Design the rear fairing of a drone's body. Take the body's centre on top of its belly plate as datum, with y to the rear. The fairing closes the gap between two upright flat faces that pass through (±148, 130), each facing 20 degrees outward from straight back, and it rises 159 mm to the roof's edge. The faces run on 44 mm from those points toward the centre line, and on each stands an arm up to 56 mm wide, centred on the point. The belly plate's edge, which the fairing follows, runs from (0, 205) to (±110.5, 147). The roof is a dome of 305 mm radius, 222 mm up at its top, and the fairing carries it on. M3 screws come up through the belly plate at (±56, 166); two 4 mm pegs under the roof reach 4 mm down at (±35, 173.5). Warm air from two 40 mm fans, whose free area is 1,440 mm² together, should be able to leave here, while rain must stay out. The fairing may reach 230 mm back. It gets handled and knocked. Fifty are needed a year.

At 50 a year a mould for a double-curved shell with sloping vents doesn't pay, so it is sintered in PA12 and painted, with 1.5 mm walls.

In plan it is a V that reaches 207 mm back, with bulging cheeks. The cheeks end on the two flat faces in a 1 mm land, since a feather edge doesn't sinter.

Eight louvres let the air out, four on each cheek. Each slot is 54 mm wide and slopes down outward at 35 degrees, under a thin blade that sheds the rain. About 4.3 mm of its height stays free: 8 × 54 × 4.3 = 1,860 mm², more than the fans' 1,440.

Two 13 mm bosses take threaded inserts for the belly screws. The roof's pegs drop into 4.6 mm holes, so the top needs no screws. The strips between the louvres are the weak spot for knocks and should be tested.

The model, in build123d:

```python
"""Tail shell, with louvres that shed rain.

z = 0 lies 321 mm under the belly plate's top, and the shell is drawn pointing to -y: half a turn about z brings it to the rear.
"Nose" means this shell's outer form here, and the root faces are the two flat faces that it closes on.
"""

import functools
import math
from build123d import *

CORNER_ROOT = (148, 130)
CORNER_ANGLE = 70  # from +x
WALL = 1.5
BELLY_Z, CREASE_Z, NOSE_Z, EAVES_Z, TOP_Z = 321, 353, 400, 480, 543
CHIN_Y = 207
NOSE_LEVELS = [  # z, chin y, cheek corner (out, across) and its foot (across) on the corner root face, bulge
    (BELLY_Z, CHIN_Y - 2, (3, 41), 36, 0), (CREASE_Z, CHIN_Y, (9, 35), 30, 0.5),
    (NOSE_Z, CHIN_Y, (7, 37), 30.4, 6), (EAVES_Z, CHIN_Y - 2, (4, 41), 31, 0.5)]
LAP = 44  # the root face runs on behind the nose
CHEEK_LAND = 1  # the cheeks end on the root faces in a land, since a feather edge doesn't sinter
ROOF_R = 305
ROOF_PEG = (35, -173.5)
SIDE_BOSS, NOSE_BOSS = (129, 19), (56, 166)
TAIL_VENTS, CHEEK_ANGLE = [(x, -186, z) for x in (-50, 50) for z in (372, 382, 392, 402)], 26.5
LOUVRE, LOUVRE_SLOT, LOUVRE_SLOPE = (60, 15, 1), (54, 20, 4.5), 35
UP, DOWN = (Align.CENTER, Align.CENTER, Align.MIN), (Align.CENTER, Align.CENTER, Align.MAX)
FLIP = Rot(180, 0, 0)
SIDES = (1, -1)


def sin(degrees):
    return math.sin(math.radians(degrees))


def cos(degrees):
    return math.cos(math.radians(degrees))


def grid(size, at=(0, 0)):
    return [(at[0] + i * size[0] / 2, at[1] + j * size[1] / 2) for i in SIDES for j in SIDES]


def corner(out, across):
    """A plan point given from the rear right root face; across counts toward the centre line."""
    return (CORNER_ROOT[0] + out * cos(CORNER_ANGLE) - across * sin(CORNER_ANGLE), CORNER_ROOT[1] + out * sin(CORNER_ANGLE) + across * cos(CORNER_ANGLE))


def both_sides(right):
    return [*right, *((-x, y) for x, y in reversed(right) if x)]


def flat(points, z=0, plane=Plane.XY):
    return plane.offset(z) * Face(Wire.make_polygon(points))


def prism(points, z0, z1, plane=Plane.XY):
    return Solid.extrude(flat(points, z0, plane), plane.z_dir * (z1 - z0))


def sink(d, depth, places):
    """Holes that go down from each place."""
    with Locations(*places):
        Cylinder(d / 2, depth, align=DOWN, mode=Mode.SUBTRACT)


def boss(d, depth, places):
    """Round bosses that go down from each place."""
    with Locations(*places):
        Cylinder(d / 2, depth, align=DOWN)


def from_below(points, z):
    return [Pos(x, y, z) * FLIP for x, y in points]


def lifted(places, by):
    return [place * Pos(0, 0, by) for place in places]


ROOF_PEGS = [Pos(s * ROOF_PEG[0], ROOF_PEG[1], EAVES_Z) for s in SIDES]
SHELL_SCREWS = grid((2 * SIDE_BOSS[0], 2 * SIDE_BOSS[1])) + grid((2 * NOSE_BOSS[0], 2 * NOSE_BOSS[1]))


def nose_plan(level, by=0):
    """The nose at one level, a V with bulging cheeks; with by, the room inside."""
    z, chin, cheek, foot, bulge = level
    (x, y), short = corner(*cheek), 2 * by
    tip, x = (0, by / cos(27) - chin, z), x - short
    end = (x, by / cos(27) - y - short / 2, z)
    back = [(u, -v, z) for u, v in (corner(CHEEK_LAND, foot), corner(0, foot), corner(0, LAP + 1))] if not by else [(x, -120, z)]
    crown = (x / 2 + bulge * sin(27), (tip[1] + end[1]) / 2 - bulge * cos(27), z)
    left = lambda p: (-p[0], p[1], z)
    cheeks = [Edge.make_three_point_arc(left(end), left(crown), tip), Edge.make_three_point_arc(tip, crown, end)] if bulge else [Edge.make_line(left(end), tip), Edge.make_line(tip, end)]
    rest = [end, *back, *map(left, reversed(back)), left(end)]
    return Face(Wire([*cheeks, *(Edge.make_line(a, b) for a, b in zip(rest, rest[1:]))]))


def dome(below=0):
    return Pos(0, 0, TOP_Z - ROOF_R) * Rot(0, 90, 0) * Solid.make_sphere(ROOF_R - below)


@functools.cache
def nose_body(by=0):
    with BuildPart() as body:
        loft([nose_plan(level, by) for level in NOSE_LEVELS[1:]])
        add(dome(by), mode=Mode.INTERSECT)
        loft([nose_plan(NOSE_LEVELS[0], by), nose_plan((*NOSE_LEVELS[1][:4], 0), by)], ruled=True)
        if by:
            with Locations((0, -CHIN_Y / 2, BELLY_Z + 2)):
                Box(2 * CHIN_Y, 2 * CHIN_Y, EAVES_Z - BELLY_Z - 4, align=UP, mode=Mode.INTERSECT)
    return body.part


def end_features():
    """The open rims, the holes for the roof's pegs and the bosses for the belly screws."""
    sink(340, 3, [Pos(0, 0, EAVES_Z)])
    sink(4.6, 3, ROOF_PEGS)
    add(prism(both_sides([(0, 10 - CHIN_Y), (98, -146), (98, -120)]), BELLY_Z, BELLY_Z + 3), mode=Mode.SUBTRACT)
    screws = from_below([p for p in SHELL_SCREWS[4:] if p[1] < 0], BELLY_Z)
    boss(13, 8, screws)
    sink(4, 8, screws)


vents = [Pos(x, y, z) * Rot(0, 0, math.copysign(CHEEK_ANGLE, x)) * Rot(LOUVRE_SLOPE, 0, 0) for x, y, z in TAIL_VENTS]
with BuildPart() as tail:
    add(nose_body())
    add(nose_body(WALL), mode=Mode.SUBTRACT)
    end_features()
    with Locations(*vents):
        Box(*LOUVRE_SLOT, mode=Mode.SUBTRACT)
    with Locations(*lifted(vents, LOUVRE_SLOT[2] / 2 - 0.2)):
        Box(*LOUVRE, align=UP)

result = tail.part
```
